To calibrate a balancing machine, the operator gives its 60 kg calibration rotor a known unbalance, and this part is that unbalance. It goes by hand, without tools, into any of the M8 holes that point at the axis of the rotor's 165 mm cylinder, each threaded 16 mm deep; it must act exactly at the hole's angle and give at least ten times the permitted residual unbalance of 2 g mm/kg, which is 120 g mm for this rotor. The rotor runs at up to 1,500 r/min indoors, and 60 pieces are needed a year.

At least 1,200 g mm is asked for. A head of 24 x 7 mm on an M8 stud weighs about 28 g, and its mass lies about 85 mm from the rotor's axis, so it gives 28 x 85 = 2,400 g mm, twenty times the residual.

I turn it in one piece from C45 bar and blacken it. As a plain round body it has its centre of mass on the thread's axis, however far it is turned, so the angle is always that of the hole. A flat on one side would spoil that, and the head is wide enough for fingers.

The stud is 12 mm long, so it can't reach the end of the 16 mm thread before the head meets the rotor. A relief of 6 mm diameter under the head lets the thread run home, and so the radius is the same each time. At 1,500 r/min the pull is 0.0024 x 157² = 59 N, little for an M8 thread.

The part in build123d (millimetres):

```python
"""Test weight."""

import itertools
from build123d import *

CUT = Mode.SUBTRACT
QUENCH_R = 0.5
PITCH = {3: 0.5, 4: 0.7, 5: 0.8, 6: 1, 8: 1.25, 10: 1.5, 12: 1.75, 16: 2, 20: 2.5}


def outline(plane, points, rounded=(), radius=QUENCH_R):
    with BuildSketch(plane) as sketch:
        Polygon(*points, align=None)
        if rounded:
            fillet([sketch.vertices().sort_by_distance(corner)[0] for corner in rounded], radius)
    return sketch.sketch


def turned(start, steps, edge=1.0, root=0):
    """A stepped shaft along Z with chamfered ends and a root radius at its shoulders; each step is (diameter, where it ends), and may add a chamfer for its shoulders."""
    points, z, sizes = [(0, start)], start, [0, *(step[0] for step in steps), 0]
    for before, (d, end, *lead), after in zip(sizes, steps, sizes[2:]):
        first, last = (sum(lead) * (d - other >= 2 * sum(lead)) if other else edge for other in (before, after))
        points += [(d / 2 - first, z), (d / 2, z + first), (d / 2, end - last), (d / 2 - last, end)]
        z = end
    roots = [(min(step[0], following[0]) / 2, step[1]) for step, following in itertools.pairwise(steps) if root]
    revolve(outline(Plane.XZ, list(dict.fromkeys([*points, (0, z)])), roots, root), Axis.Z)


def groove(floor, mouth, z):
    revolve(outline(Plane.XZ, [(floor / 2, z[0]), (mouth / 2, z[0]), (mouth / 2, z[1]), (floor / 2, z[1])]), Axis.Z, mode=CUT)


def thread_relief(d, shoulder, way):
    groove(d - 1.6 * PITCH[d], d + 1, (shoulder, shoulder + way * 2 * PITCH[d]))


with BuildPart() as weight:
    turned(-12, [(8, 0), (24, 7)])
    thread_relief(8, 0, -1)

result = weight.part
```
